A crop-spraying drone needs a vessel for 50 litres of pesticide or liquid fertiliser. Datum: the ground under the drone's centre; y forward, z up.

- It drops in from above between two beams whose inner faces are at x = ±165, z = 505 to 555.
- Two rails carry it under a shoulder at z = 578. Each has four M4 screws at z = 606, in pairs 18 apart round y = -80 and 112.
- The battery stands behind y = -176, and a cover in front of y = 250.
- A filler neck of 82 mm is welded in on top at (-96, 5).
- A 25 mm outlet on the centre line at z = 192 faces backward, 30° down. It must drain the floor.
- A flow meter on the rear wall needs four M4 on 54 × 64, and a level switch two M4, 39.4 apart (20 across, 34 up).
- It is vented; allow 0.12 bar.
- 400 a year.

At 400 a year a blow mould is hard to repay, so I mould the tank rotationally in HDPE, which stands up to farm chemicals. The wall is 3 mm and the outer edges are rounded 12 mm, so that powder covers them evenly. The creases between belly, lobes and sump are rounded 3 mm outside and 6 mm inside, so the wall keeps its 3 mm there. Sharp ones would thin it to 2.8 mm, and those under the lobes, which carry the tank, could crack.

The belly is 326 mm wide at most and narrows downward by 1 degree, so it passes the beams. Above them two lobes spread to 372 mm. Their undersides form the shoulder that the rails carry, and they bring the volume to 51 litres.

The floor drains into a small sump at the outlet. Its edges are steep, and its middle, about 250 × 140 mm, falls 3° to the centre line and 3° backward. A level middle would keep 0.02 litres for each millimetre left standing there. The fall takes about 0.2 litres of room. The lobes make up most of it: they reach back to y = -152, which is 24 mm clear of the battery.

Screws through the wall would leak. The mould instead forms 18 blind pockets, 7.6 mm wide and 10.7 mm deep, for heat-set M4 inserts; four are spare. Plastic closes round each pocket, and only filler and outlet open the tank. Both are cut in a jig after moulding. The mould parts under the eaves, where the tank is widest.

The part in build123d (millimetres):

```python
"""Tank. It holds 51 litres. The wall closes round a blind pocket for each insert, so that only filler and outlet open it."""

import functools
import math
from collections import defaultdict
from build123d import *

def sin(degrees):
    return math.sin(math.radians(degrees))


def cos(degrees):
    return math.cos(math.radians(degrees))


def tan(degrees):
    return math.tan(math.radians(degrees))


def both(points):
    """Points of a plan, and their mirror images in x."""
    return [(s * x, y) for x, y in points for s in (1, -1)]


def four(x, y):
    return both([(x, y), (x, -y)])


TANK_WALL, TANK_ROUND, CREASE_ROUND = 3, 12, 3
FLOOR_FALL, FLOOR_LOW = 3, -26  # degrees, both to the middle and to the rear; y where the floor is lowest
TANK_BOTTOM, TANK_SHOULDER, TANK_EAVES, TANK_TOP = 186, 578, 678, 715
BELLY_X, LOBE_X, LOBE_GAP, TANK_DRAFT = 163, 186, 36, 1
METER_FACE = [(-130, 440), (-70, 262)]  # y, z of the wall that carries the flow meter
OUTLET_ANGLE, OUTLET_Z = 30, 192
SUMP_X, SUMP_TOP, SUMP_PROUD = 40, 246, 7
SUMP_Z, SUMP_END = 173, 12  # the floor drains into it
FLUTE_Y, FLUTE_W, FLUTE_DEPTH = 85, 14, 3  # an upright groove in each side
FILLER = (-96, 5)
FILLER_PILOT = 82
HANGER_TABS = (-80, 112)
HANGER_SCREWS = both([(9, 28)])
INSERT_D = 7.6
POCKET_L = 10.7
POCKET_SKIN = 2.7
SPARE_INSERTS = both([(56, 252), (52, 208)])  # x, z
LEVEL_X, LEVEL_Z, LEVEL_EARS = 142, 400, [(-10, -17), (10, 17)]
METER_Z, METER_SCREWS = 315, four(27, 32)
LOW = (Align.CENTER, Align.CENTER, Align.MIN)
X, Y, Z = Vector(1, 0, 0), Vector(0, 1, 0), Vector(0, 0, 1)


def pad(at, way, d, length, d_end=None, mode=Mode.ADD):
    """A round boss from a point along a way; tapered if d_end is given."""
    with Locations(Plane(origin=Vector(at), z_dir=Vector(way))):
        if d_end:
            Cone(d / 2, d_end / 2, length, align=LOW, mode=mode)
        else:
            Cylinder(d / 2, length, align=LOW, mode=mode)


def bore(at, way, d, depth, d_end=None):
    pad(at, way, d, depth, d_end, Mode.SUBTRACT)


def outline(points):
    """A sketch through corners (x, y) or (x, y, radius)."""
    with BuildSketch() as sketch:
        with BuildLine():
            Polyline([p[:2] for p in points], close=True)
        make_face()
        for p in points:
            if len(p) > 2:
                fillet(sketch.vertices().sort_by_distance((*p[:2], 0))[0], p[2])
    return sketch.sketch


def turned(profile, mode=Mode.ADD):
    """Revolves corners (radius, z) about Z."""
    revolve(Plane.XZ * outline(profile), Axis.Z, mode=mode)


def wall(a, b, z, lean):
    """A face over the plan line a to b at height z, outside on its right, that leans out by an angle toward the top."""
    out = Vector(b[1] - a[1], a[0] - b[0]).normalized()
    return Vector(*a, z), out * cos(lean) - Z * sin(lean)


def with_mirror(faces):
    return faces + [(Vector(-p.X, p.Y, p.Z), Vector(-n.X, n.Y, n.Z)) for p, n in faces if abs(n.X) > 1e-6]


def faceted(faces, radius, inset=0):
    """The body within flat faces, all edges rounded; with inset, the room inside a wall of that thickness."""
    with BuildPart() as body:
        Box(2000, 2000, 2000)
        for point, normal in faces:
            split(bisect_by=Plane(origin=point - normal * radius, z_dir=normal), keep=Keep.BOTTOM)
        offset(amount=radius - inset, kind=Kind.ARC)
    return body.part


def meter_lean():
    (y0, z0), (y1, z1) = METER_FACE
    return math.degrees(math.atan2(y1 - y0, z0 - z1))


BELLY_PLAN = [(0, -134), (122, -134), (BELLY_X, -74), (BELLY_X, 160), (116, 230), (0, 230)]
LOBE_PLAN = [(LOBE_GAP, -152), (126, -152), (LOBE_X, -104), (LOBE_X, 142), (120, 234), (LOBE_GAP, 234)]


def creases(body):
    """The edges where two faces meet at an angle."""
    normals = defaultdict(list)
    for face in body.faces():
        for edge in face.edges():
            normals[edge].append(face.normal_at(edge @ 0.5))
    return [edge for edge, sides in normals.items() if sides[0].get_angle(sides[-1]) > 2]


def flute_faces(y):
    """Round a shallow upright groove in the belly's right side; it runs out below."""
    x, half, top = BELLY_X - FLUTE_DEPTH, FLUTE_W / 2, TANK_SHOULDER - 30
    return [wall((x, 1), (x, 0), TANK_EAVES, -TANK_DRAFT), wall((x, y - half), (x + 1, y - half - 2), TANK_EAVES, -TANK_DRAFT),
            wall((x + 1, y + half + 2), (x, y + half), TANK_EAVES, -TANK_DRAFT), wall((x, 1), (x, 0), top - 20, -30),
            (Vector(x + 30, 0, 0), X), (Vector(0, 0, TANK_BOTTOM), -Z), (Vector(0, 0, top + 10), Z)]


@functools.cache
def tank_form(inset=0):
    sides = list(zip(BELLY_PLAN, BELLY_PLAN[1:]))
    belly = [wall(a, b, TANK_EAVES, TANK_DRAFT) for a, b in sides] + [wall(a, b, TANK_EAVES, -55) for a, b in sides]
    belly += [(Vector(0, 0, TANK_TOP - 16), Z), (Vector(0, FLOOR_LOW, TANK_BOTTOM), Vector(tan(FLOOR_FALL), tan(FLOOR_FALL), -1).normalized()), METER_WALL, OUTLET_WALL,
              wall((156, 0), (156, 1), 272, 17), wall((1, 223), (0, 223), 284, 50), wall((156, 156), (112, 222), 276, 44)]  # all of the floor falls to the sump
    sides = list(zip(LOBE_PLAN, LOBE_PLAN[1:] + LOBE_PLAN[:1]))
    lobe = [wall(a, b, TANK_EAVES, TANK_DRAFT) for a, b in sides] + [wall(a, b, TANK_EAVES, -38) for a, b in sides[:-1]] + [wall(*sides[-1], TANK_EAVES - 4, -8)]
    lobe += [(Vector(0, 0, TANK_TOP), Z), (Vector(0, 0, TANK_SHOULDER), -Z)]
    lobe = faceted(lobe, TANK_ROUND, inset)
    brow = METER_FACE[1][0] + (METER_FACE[1][1] - SUMP_TOP) * tan(OUTLET_ANGLE)
    sump = [SUMP_WALL, wall((0, brow), (1, brow), SUMP_TOP, TANK_DRAFT), wall((SUMP_X, 0), (SUMP_X, 1), OUTLET_Z, 4), wall((1, SUMP_END), (0, SUMP_END), SUMP_Z, 50),
            (Vector(0, 0, SUMP_Z), -Z), (Vector(0, 0, SUMP_TOP + 2 * TANK_ROUND), Z)]
    with BuildPart() as form:
        add(faceted(with_mirror(belly), TANK_ROUND, inset))
        add([lobe, mirror(lobe, Plane.YZ, mode=Mode.PRIVATE), faceted(with_mirror(sump), TANK_ROUND, inset)])
        fillet(creases(form.part), inset + CREASE_ROUND)  # between belly, lobes and sump; the wall keeps its thickness there
        flute = faceted(flute_faces(FLUTE_Y), TANK_ROUND, -inset)
        add([flute, mirror(flute, Plane.YZ, mode=Mode.PRIVATE)], mode=Mode.SUBTRACT)
    return form.part


def on_wall(face, x, y, z, along):
    """The frame where a line from a point meets a face: z out of it, x level."""
    start, (on, normal) = Vector(x, y, z), face
    at = start + along * ((on - start).dot(normal) / along.dot(normal))
    return Plane(origin=at, x_dir=Z.cross(normal), z_dir=normal).location


METER_WALL = wall((0, METER_FACE[0][0]), (1, METER_FACE[0][0]), METER_FACE[0][1], meter_lean())
OUTLET_WALL = wall((0, METER_FACE[1][0]), (1, METER_FACE[1][0]), METER_FACE[1][1], OUTLET_ANGLE)
SUMP_WALL = OUTLET_WALL[0] + OUTLET_WALL[1] * SUMP_PROUD, OUTLET_WALL[1]
METER_SEAT = on_wall(METER_WALL, 0, 0, METER_Z, Y)
OUTLET_SEAT = on_wall(SUMP_WALL, 0, 0, OUTLET_Z, Y)
LEVEL_SEAT = on_wall(wall(*BELLY_PLAN[1:3], TANK_EAVES, TANK_DRAFT), LEVEL_X, 0, LEVEL_Z, Y)
HANGER_SEATS = [on_wall(wall((s * LOBE_X, 0), (s * LOBE_X, s), TANK_EAVES, TANK_DRAFT), 0, y + dy, TANK_SHOULDER + dz, X)
                for s in (1, -1) for y in HANGER_TABS for dy, dz in HANGER_SCREWS]
INSERT_SEATS = HANGER_SEATS + [METER_SEAT * Pos(x, y) for x, y in METER_SCREWS] + [LEVEL_SEAT * Pos(x, y) for x, y in LEVEL_EARS] + [
    on_wall(METER_WALL if z > METER_FACE[1][1] else OUTLET_WALL, x, 0, z, Y) for x, z in SPARE_INSERTS]
OUTLET_D = 25

r, deep = INSERT_D / 2 + POCKET_SKIN, POCKET_L + POCKET_SKIN
with BuildPart() as boss:
    turned([(0, -1), (r + 2, -1), (r + 2, 0.2 - TANK_WALL), (r, -TANK_WALL - 1.8), (r, -deep, TANK_WALL), (0, -deep)])
with BuildPart() as tank:
    add(tank_form())
    add(tank_form(TANK_WALL), mode=Mode.SUBTRACT)
    with Locations(INSERT_SEATS):
        add(boss.part)
        Cylinder(INSERT_D / 2, 2 * POCKET_L, mode=Mode.SUBTRACT)
    bore((*FILLER, TANK_TOP), -Z, FILLER_PILOT, TANK_WALL + 1)
    with Locations(OUTLET_SEAT):
        Cylinder(OUTLET_D / 2, 2 * TANK_WALL + 2, mode=Mode.SUBTRACT)

result = tank.part
```
